The upper shell of a robot is open at its rear, where a separate housing with the electronics is set against it. The shell needs an edge there on which a weather seal can sit.

- The shell is 3 mm aluminium. Its outer half width is 454 mm at 790 mm above the floor, and it leans in at 27 degrees up to 1,408 mm. Below 790 it draws in to 440 at 769, its foot. The flat roof is at 1,423 mm, 118 mm to either side.
- Lengthwise, from a steel tube inside the shell: free space begins 3 mm behind the tube, and the housing's front face stands 12 mm behind it.
- Near the foot the housing is narrower than the shell: 421 mm to either side at 790. Its screws go into two pads, one on each side, which fill the 12 mm behind the tube from 364 to 386 mm off the middle and from 780 to 848 above the floor.
- The seal is a foam strip, 10 mm wide and 8 thick, to be squeezed by a quarter.
- Cables pass from housing to shell through the middle and near the foot.
- Rain, IP54. Three a year.

From the free space to the housing's face there are 9 mm. The squeezed foam needs 6, which leaves 3 for the frame, so it is a flat 3 mm sheet. It is 5052 aluminium like the shell, so that it can be welded in and coated with it.

I cut it as one arch, open below. A single laser-cut piece keeps the whole seal face in one plane, where separate strips would step at their joints.

The outer edge follows the inside of the shell with 0.1 mm for the weld; at the foot the gap opens to 0.3 mm and along the sloping eaves to 1.2, which the weld fills. Along the slopes the band is about 21 mm wide, enough for the 10 mm foam with a margin on each side; under the roof it is 29. Near the foot the inner edge runs upright, 7 mm outside the pads, and the band widens to 43 mm and more, which closes the lower corners too. But for the pads, everything inside the arch stays free for cables.

CAD program (FreeCAD, mm):

```python
"""End frame. Closes the shell's rear corners, and carries the gasket for the rear housing.

z is the height above the floor; y runs to the rear, and the steel tube's rear face is at y = 325.
"""

from math import cos, radians, tan
import FreeCAD as App
import Part
from FreeCAD import Vector

SHEET = 3
SEAM = 0.1
HULL_X = 440
SIDE_X = 454
SIDE_Z = 790
SIDE_LEAN = 27
SHELL_LOW = 769
ROOF_Z = 1423
EAVE_Z = 1408
ROOF_X = 118
END_FRAME_Y = 328
END_FRAME_X = 393
END_FRAME_W = 24


def side_x(z, proud=0):
    """Half the width of the upper shell at height z."""
    return SIDE_X + proud / cos(radians(SIDE_LEAN)) - (z - SIDE_Z) * tan(radians(SIDE_LEAN))


def both(*points):
    """A whole outline from its left half."""
    return [*points, *[(-x, z) for x, z in reversed(points)]]


def plate(y, points, t):
    """A flat plate, t thick, to the rear of y, with its outline in (x, z)."""
    corners = [Vector(x, y, z) for x, z in points]
    wire = Part.makePolygon(corners + corners[:1])
    return Part.Face(wire).extrude(Vector(0, t, 0))


def shell_arch(x, inset, top):
    """Half of a line that runs up from the height of the shell's foot at x, then inset under the shell's skin to the height top."""
    return [(x, SHELL_LOW), (x, SIDE_Z + (side_x(SIDE_Z, -inset) - x) / tan(radians(SIDE_LEAN))), (side_x(top, -inset), top)]


inside, eave = SHEET + SEAM, EAVE_Z - SHEET
skin = [(HULL_X - 4, SHELL_LOW), (side_x(SIDE_Z, -inside) - 0.6, SIDE_Z), (side_x(SIDE_Z + 2, -inside), SIDE_Z + 2), (side_x(eave, -inside), eave), (ROOF_X - SHEET, ROOF_Z - inside)]

result = plate(END_FRAME_Y, both(*shell_arch(END_FRAME_X, END_FRAME_W, ROOF_Z - 32)[::-1], *skin), SHEET)
Part.show(result)
```
